Each flat side of a micro servo has an opening through which its position sensor shows, and dust must be kept out. x from the case's middle, z from its underside, mm.
- Opening: x 1.2 to 8.7, z 7.0 to 10.4. A joint between two case parts runs along z 7.0.
- The flat side ends at x 9.6, where the corner's rounding starts. Another opening ends at x −4.5.
- The case part above z 12.8 comes off for repairs.
- The case is 7.0 wide and slides into a slot of 7.3.
- The sensor should stay visible.
- Two per servo, so 40,000 a year.

The slot leaves 0.15 per side, so only a film will do: clear PET, 0.05 thick, with adhesive. Two of them bring the case to 7.1.

At 10.2 × 8 the label has a generous border to stick to. Centred at x 4.5 and z 8.5, it reaches 1.8 and 0.9 past the ends of the opening and 2.1 above it. It stops where the corner's rounding begins, so no edge has to bend. Its top lies at z 12.5, below the upper joint, and a repair does not cut it. Downward it crosses the lower joint and covers that stretch of it too.

Corners of R0.2 resist lifting. Steel rule does not bend that tightly, so the plain outline is cut with an etched flexible die, and one shape serves both sides.

CAD program (CadQuery, mm):

```python
"""Window label, lying flat: x runs along the case and y along its height. The origin is the middle of the adhesive face, not the brief's datum."""

import cadquery as cq

LABEL_T = 0.05
LABEL_L = 10.2
LABEL_H = 8
LABEL_R = 0.2

result = (
    cq.Workplane("XY")
    .rect(LABEL_L, LABEL_H)
    .extrude(LABEL_T)
    .edges("|Z")
    .fillet(LABEL_R)
)
```
